A table's drawer needs a strip under each side to slide on and one over each side to stop it tipping when it is well out. I want one piece for all four places, so 160 a year for 40 tables.

Datum: the side apron's inner face at x = 0, middle of its length, underside of its groove at z = 0. The groove is 5 mm deep (+x) and 10.2 high, and runs the whole 350 mm between the legs. The apron's shoulders must close tightly on those legs.

The drawer's side is 9 mm thick and stands 0.4 mm off the apron. It slides on the face z = 10 of the lower strip, level with the front rail, and under the face z = 0 of the upper one. Expect up to 20 N per strip, many times a day. Screws are driven upward at x = −26, so stay outside x = −22.

With 160 wanted and two jobs to do, a plain bar is best: one section along its length, sawn from moulded stock, with no left, right, top or bottom.

Beech stands up to rubbing, and the running faces are waxed. The bar is 10 mm thick, to fit the groove with 0.2 mm for glue, and 23 mm wide: 5 mm in the groove and 18 outside. The drawer's side ends 9.4 mm from the apron, so it is always fully carried, and the screwdriver still passes at x = −26.

The 20 N bears directly on the groove's long wall, so glue is enough and no screw heads lie in the drawer's way.

I make it 349 mm long. A bar of the full 350 could hold the apron's shoulders off the legs.

CAD program (CadQuery, mm):

```python
"""Runner. Under the drawer's side as a runner, flush with the lower rail; over it as a kicker."""

import cadquery as cq

TOP = 416
LEG = 33
SPAN_Y = TOP - 2 * LEG
RUNNER_W, RUNNER_T, HOUSING = 18, 10, 5  # runners, kickers and cleats are housed in the side aprons
STRIP_L = SPAN_Y - 1  # short of the legs, so that the tenon shoulders close

result = (
    cq.Workplane("XY")
    .box(RUNNER_W + HOUSING, STRIP_L, RUNNER_T, centered=(False, True, False))
    .translate((-RUNNER_W, 0, 0))
)
```
